One of a pair that gives a toy robot its face, this eye looks forward on a stalk that leans outward, away from its partner 42.6 mm to the left. It plugs by hand into an upright socket whose top is the datum: the hole is round, 4.65 mm across, for the first 5 mm; from there to 12.7 mm down it is D-shaped, its flat at the rear 1.45 mm from the axis; below that it opens to 6.3 mm for another 2 mm. It must not turn or work out while the robot shakes at 5,500 rpm or a child tugs at it. A year's need is 100,000.

The eye must click in once and keep facing forward, so the stalk runs on as a peg shaped to the hole. Its top 5 mm is round and solid. Below, a flat 1.3 mm from the axis matches the D and stops it turning, and the step between the two sets the depth.

A 1.8 mm slot splits the lower peg into two prongs. Each has a barb standing out 0.55 mm that catches where the hole widens. On the way in a prong bends about 0.5 mm over 8 mm, a strain of about 1.6 %, which ABS stands.

The barbs' upper faces are square to the peg, 12.8 mm below the datum, which leaves them 0.1 mm to click in under the hole's edge. Sloped at 45°, they would not withstand a child's tug: a prong pressed in 0.4 mm pushes back with only about 2.4 N, so at a friction of 0.5 the eye would pull out at about 15 N, where a toy's part this wide must stand a pull of 90 N. The two square barbs bear on about 1.6 mm², which carries only some 60 N at 40 MPa, so the peg's round top is also cemented into the ABS socket at the factory, as it clicks in. Over its 70 mm², 90 N is only 1.3 MPa, which a gap-filling ABS cement holds; a pull test must confirm it.

The stalk is 4.5 mm thick and leans 30°. The eye is a 19.6 mm cup with a ring for the pupil, recessed front and back to leave a 1.9 mm floor that will not sink. Stalk, slot and cup all draw along the line of sight, so the mould parts through the stalk's axis.

The part in CadQuery (millimetres):

```python
"""Right eye. The stalk rises along y from the origin; the eye looks along z."""

import math
import cadquery as cq

LEAD_IN = 0.3
SOCKET_D, SOCKET_H = 9.3, 12.7
STALK_D = 4.5
PEG_SOLID = 5  # this round top is cemented into the socket
PEG_SLOT = 1.8
PEG_FLAT = 1.3
PEG_BARB = 0.55
PEG_BARB_W = 2
PEG_BARB_L = 1.8
PEG_BARB_PLAY = 0.1  # between the barbs' square upper faces and the edge that they catch
PEG_L = SOCKET_H + PEG_BARB_L
STALK_RISE, STALK_BEND_R, STALK_LEAN, STALK_REACH = 4.4, 6, 30, 13.4
STALK_COLLAR_D, STALK_COLLAR_L, STALK_COLLAR_AT = 5.8, 1.8, 0.8
EYE_D, EYE_DEPTH, EYE_RIM, EYE_CUP = 19.6, 8, 1.5, 4.3
PUPIL_D, PUPIL_RIM, PUPIL_H = 10.4, 1.4, 2.7
EYE_BACK_RECESS = 1.8
EYE_CENTRE = (STALK_BEND_R * (1 - math.cos(math.radians(STALK_LEAN))) + STALK_REACH * math.sin(math.radians(STALK_LEAN)),
              STALK_RISE + STALK_BEND_R * math.sin(math.radians(STALK_LEAN)) + STALK_REACH * math.cos(math.radians(STALK_LEAN)))


def lean(height, angle):
    return abs(height) * math.tan(math.radians(angle))


def eye_peg():
    """The stalk runs on into the socket as a peg with a flat and two barbed prongs"""
    radius = STALK_D / 2
    barbs = (
        cq.Workplane("XY")
        .polyline([(0, -SOCKET_H - PEG_BARB_PLAY), (0, -PEG_L), (radius - LEAD_IN, -PEG_L), (radius + PEG_BARB, -SOCKET_H - PEG_BARB), (radius + PEG_BARB, -SOCKET_H - PEG_BARB_PLAY)])
        .close()
        .revolve(360, (0, 0, 0), (0, 1, 0))
        .intersect(cq.Workplane("XY").box(SOCKET_D, 2 * PEG_L, PEG_BARB_W))
    )
    core = (
        cq.Workplane("XY")
        .polyline([(0, 0), (0, -PEG_L), (radius - 2 * LEAD_IN, -PEG_L), (radius, -SOCKET_H), (radius, 0)])
        .close()
        .revolve(360, (0, 0, 0), (0, 1, 0))
    )
    flat = (
        cq.Workplane("XY", origin=(0, -PEG_SOLID - PEG_L, -PEG_FLAT - STALK_D))
        .box(SOCKET_D, PEG_L, STALK_D, centered=(True, False, False))
    )
    slot = (
        cq.Workplane("XY")
        .center(0, -PEG_SOLID - PEG_L / 2)
        .slot2D(PEG_L, PEG_SLOT, 90)
        .extrude(radius, both=True)
    )
    return barbs.union(core).cut(flat).cut(slot)


def stalk_collar(at, way):
    return (
        cq.Workplane(cq.Plane(origin=at, xDir=(0, 0, 1), normal=way))
        .cylinder(STALK_COLLAR_L, STALK_COLLAR_D / 2)
        .edges("%CIRCLE")
        .fillet(0.6)
    )


def eye_cup():
    radius, half = EYE_D / 2, EYE_DEPTH / 2
    end_radius = radius - lean(half, 1)
    return (
        cq.Workplane("XZ", origin=(*EYE_CENTRE, 0))
        .polyline([(0, -half), (end_radius, -half), (radius, 0), (end_radius, half), (0, half)])
        .close()
        .revolve(360, (0, 0, 0), (0, 1, 0))
        .edges("<Z or >Z")
        .fillet(0.6)
    )


way = (math.sin(math.radians(STALK_LEAN)), math.cos(math.radians(STALK_LEAN)), 0)
bend_end = (STALK_BEND_R * (1 - way[1]), STALK_RISE + STALK_BEND_R * way[0])

path = (
    cq.Workplane("XY")
    .moveTo(0, 0)
    .lineTo(0, STALK_RISE)
    .tangentArcPoint(bend_end, relative=False)
    .lineTo(*EYE_CENTRE)
)
eye = (
    cq.Workplane("XZ")
    .circle(STALK_D / 2)
    .sweep(path)
    .union(stalk_collar((0, STALK_RISE - STALK_COLLAR_AT, 0), (0, 1, 0)))
    .union(stalk_collar((bend_end[0] + way[0] * STALK_COLLAR_AT, bend_end[1] + way[1] * STALK_COLLAR_AT, 0), way))
)

# Cup with a ring in it
cup_floor = (*EYE_CENTRE, EYE_DEPTH / 2 - EYE_CUP)
cup_back = (*EYE_CENTRE, -EYE_DEPTH / 2)
hollow = cq.Solid.makeCone(EYE_D / 2 - EYE_RIM - lean(EYE_CUP, 3), EYE_D / 2 - EYE_RIM, EYE_CUP, cq.Vector(*cup_floor), cq.Vector(0, 0, 1))
recess = cq.Solid.makeCone(EYE_D / 2 - EYE_RIM, EYE_D / 2 - EYE_RIM - 0.5, EYE_BACK_RECESS, cq.Vector(*cup_back), cq.Vector(0, 0, 1))
ring = (
    cq.Workplane("XY", origin=cup_floor)
    .circle(PUPIL_D / 2)
    .circle(PUPIL_D / 2 - PUPIL_RIM)
    .extrude(PUPIL_H)
)
eye = (
    eye.union(eye_cup())
    .cut(cq.Workplane(obj=hollow))
    .union(ring)
    .cut(cq.Workplane(obj=recess))
)
for z in (EYE_DEPTH / 2, EYE_DEPTH / 2 - EYE_CUP + PUPIL_H, EYE_DEPTH / 2 - EYE_CUP):
    eye = (
        eye.edges("%CIRCLE")
        .filter(lambda e: abs(e.Center().z - z) < 0.01 and STALK_COLLAR_D / 2 < e.radius() < EYE_D / 2 - EYE_RIM + 0.01)
        .fillet(0.4)
    )

result = eye.union(eye_peg())
```
